This cover keeps rain and hands off the left shoulder drive of a robot's turret, and carries a whip aerial. Twelve a year, fitted from the left.

Datum: slewing axis, underside of the turret's base.

- Base: 15 mm thick, ends 136.5 mm fore and aft. Its left edge is an arc of 261.5 mm radius, centred 49 mm right of the axis, with M4 threads at mid-height, ±27° round the arc.
- Cheek plate, inside the cover: 107 to 125 mm left, ends 137 mm fore and aft, round head 157 mm across on the reducer's axis, with M5 threads in its edges 116 mm left; heights 23, 72, 106 in front, 23, 114 behind.
- Two outside posts on the end faces, at ±140, need M5 threads 158 mm left at those heights.
- Reducer: 155 mm across, 95 forward, 186 up, reaching 196 left.
- Clutch: 72 mm across, 51 back, 57 up, reaching 204 left at its centre.
- Aerial: M12 stud, 165 left, 45 back, 196 up.
- Flank: two M5 accessory points.

The cover has to wrap a drum and a lower clutch in one skin, and only 12 are needed a year. A mould would never pay, so I print it from PA12 powder and paint it.

The wall is 3 mm. A 164 mm drum with a rounded rim covers the reducer and reaches 228 mm from the slewing axis. From its top, the roof falls at a tangent to the rear. The flank bulges to 216 mm, enough for the clutch. The side towards the cheek and the bottom are open, so the cover slides on from the left.

Printed nylon holds threads poorly. Seven bosses of 13 mm therefore take M5 metal inserts, set in hot: five for the posts and two for accessories. The screws into cheek and base pass through plain holes. Small pads behind the two lower ones bear on the base's edge.

The aerial stands on a tapered neck whose top is 8 mm thick, because a whip works its foot hard. A 26 mm bore below leaves room for the nut.

CAD program (build123d, mm):

```python
"""Left fairing. x runs left and y rearward from the slewing axis; the underside of the turret's base lies at z = 484."""

from functools import cache
from math import cos, radians, sin, tan
from build123d import *

def grid(xs, ys):
    return [(x, y) for x in xs for y in ys]


CENTRE = [(0, 0)]
CLEAR = {3: 3.4, 4: 4.5, 5: 5.5, 6: 6.6, 8: 9, 10: 11}
TURRET_LOW = 484
TURRET_BASE_T = 15
TURRET_FLAT = 140
TURRET_CORNER = 176
TURRET_BULGE = 216
TURRET_BACK = 612
FLANK_R, FLANK_SCREW_ANGLE = (TURRET_FLAT**2 + (TURRET_BULGE - TURRET_CORNER) ** 2) / 2 / (TURRET_BULGE - TURRET_CORNER), 27
FLANK_INSERTS = [(0, 568), (0, 582)]  # fixing points for accessories, closed by screws
SHOULDER, DRUM_D, DRUM_END, CHEEK_X, CHEEK_T, SHELL = (-95, 670), 164, 228, 107, 18, 3
FRONT_POST_SCREWS, REAR_POST_SCREWS = (grid((CHEEK_X + CHEEK_T / 2, 158), rows) for rows in ((507, 556, 590), (507, 598)))
AERIAL = (165, 45, 680)
ALONG_X, ALONG_Y = Plane.YZ, Plane.ZX  # their points read (y, z) and (z, x)


def outline(*points):
    """A polygon of (x, y) or (x, y, corner radius)."""
    if sum(a[0] * b[1] - a[1] * b[0] for a, b in zip(points, points[1:] + points[:1])) < 0:
        points = points[::-1]
    with BuildSketch() as sketch:
        Polygon(*[p[:2] for p in points], align=None)
        for x, y, radius in (p for p in points if len(p) == 3 and p[2]):
            fillet(sketch.vertices().sort_by_distance((x, y, 0))[0], radius)
    return sketch.sketch


def rect(x0, x1, y0, y1, radius=0):
    return outline((x0, y0, radius), (x1, y0, radius), (x1, y1, radius), (x0, y1, radius))


def discs(d, points=CENTRE):
    with BuildSketch() as sketch:
        with Locations(*points):
            Circle(d / 2)
    return sketch.sketch


def pad(sketch, z0, z1, on=Plane.XY, mode=Mode.ADD):
    extrude(on.offset(min(z0, z1)) * sketch, abs(z1 - z0), dir=on.z_dir, mode=mode)


def pocket(sketch, z0, z1, on=Plane.XY):
    pad(sketch, z0, z1, on, Mode.SUBTRACT)


def turned(*profile, on=Plane.XY, at=(0, 0), mode=Mode.ADD):
    """Revolves corners (diameter, z) or (diameter, z, chamfer)."""
    spots, points = [Vector(p[0] / 2, p[1]) for p in profile], []
    for k, p in enumerate(profile):
        here = spots[k]
        points += [here + (spots[n % len(spots)] - here).normalized() * p[2] for n in (k - 1, k + 1)] if len(p) == 3 else [here]
    frame = on.location * Pos(*at)
    revolve(frame * Plane.XZ.location * outline(*[(p.X, p.Y) for p in points]), Axis(frame.position, on.z_dir), mode=mode)


def holes(points, d, z0, z1, on=Plane.XY):
    pocket(discs(d, points), z0, z1, on)


def rim_edges(part, axis=Axis.Z, end=-1):
    """The outer edges of the part's last or first face along the axis."""
    return part.faces().filter_by(axis).sort_by(axis)[end].outer_wire().edges()


def radial(angle):
    """The plane whose z points outward at that angle round Z; its points read (across, z)."""
    return Plane((0, 0, 0), (-sin(radians(angle)), cos(radians(angle)), 0), (cos(radians(angle)), sin(radians(angle)), 0))


def turret_plan(inset=0.0):
    """Flat in front and behind, bulged at the sides."""
    left, right = (discs(2 * (FLANK_R - inset), [(s * (TURRET_BULGE - FLANK_R), 0)]) for s in (1, -1))
    return left & right & rect(-300, 300, inset - TURRET_FLAT, TURRET_FLAT - inset)


def flank_screws(s):
    """The planes on a fairing's flank through the two screws that go into the base; heights on them count from z = 7.5, half the base's thickness."""
    middle = Pos(s * (TURRET_BULGE - FLANK_R), 0, TURRET_BASE_T / 2)
    return [Plane(middle * radial(90 - 90 * s + angle).location).offset(FLANK_R) for angle in (-FLANK_SCREW_ANGLE, FLANK_SCREW_ANGLE)]


def turret_side(inset, low):
    """The fairing from the side: it leaves the drum on a tangent and falls to the rear post."""
    r, lean, flat, back = DRUM_D / 2 - inset - 0.5, radians(42), TURRET_FLAT - inset, TURRET_BACK - inset
    y, z = SHOULDER[0] + r * sin(lean), SHOULDER[1] + r * cos(lean)
    return outline((-flat, low), (flat, low), (flat, back), (y + (z - back) / tan(lean), back, 30 + inset), (y, z), (-flat, SHOULDER[1]))


def fairing_body(inset):
    """The fairing's outside, or with an inset the room within."""
    with BuildPart() as body:
        pad(turret_side(inset, TURRET_LOW - inset), CHEEK_X - inset, DRUM_END, ALONG_X)
        pad(turret_plan(inset), TURRET_LOW - 10, 800, mode=Mode.INTERSECT)
        flank = body.faces().filter_by(GeomType.CYLINDER).filter_by(lambda f: f.center().X > TURRET_CORNER)
        fillet([e for f in flank for e in f.edges() if e.bounding_box().min.Z > TURRET_BACK - 5 and e.bounding_box().min.Y > SHOULDER[0]], 14 - inset)
        with BuildPart(mode=Mode.PRIVATE) as drum:
            pad(discs(DRUM_D - 2 * inset, [SHOULDER]), CHEEK_X - inset, DRUM_END - inset, ALONG_X)
            fillet(rim_edges(drum, Axis.X), 20 - inset)
        add(drum.part)
    return body.part


@cache
def make_left_fairing():
    outside, room = fairing_body(0), fairing_body(SHELL)
    with BuildPart() as fairing:
        add(outside)
        turned((0, 625), (44, 625), (32, AERIAL[2], 1), (0, AERIAL[2]), at=AERIAL[:2])
        add(room, mode=Mode.SUBTRACT)
        for flank, insert in zip(flank_screws(1), FLANK_INSERTS):
            pad(discs(13, [insert]), -1, -12, flank)
            holes([insert], 6, 1, -10, flank)
            pad(discs(9, [(0, TURRET_LOW)]), -1, -SHELL - 0.5, flank)
            holes([(0, TURRET_LOW)], CLEAR[4], 1, -SHELL - 1, flank)
        holes([AERIAL[:2]], 12.6, 610, AERIAL[2])
        holes([AERIAL[:2]], 26, 610, AERIAL[2] - 8)
        for s, screws in ((-1, FRONT_POST_SCREWS), (1, REAR_POST_SCREWS)):
            inner, outer = ([(z, x) for x, z in screws if (x > CHEEK_X + CHEEK_T) == out] for out in (False, True))
            pad(discs(13, outer), s * (TURRET_FLAT - 1), s * (TURRET_FLAT - 14), ALONG_Y)
            holes(outer, 6, s * TURRET_FLAT, s * (TURRET_FLAT - 14), ALONG_Y)
            holes(inner, CLEAR[5], s * TURRET_FLAT, s * (TURRET_FLAT - SHELL), ALONG_Y)
    return fairing.part


result = make_left_fairing()
```
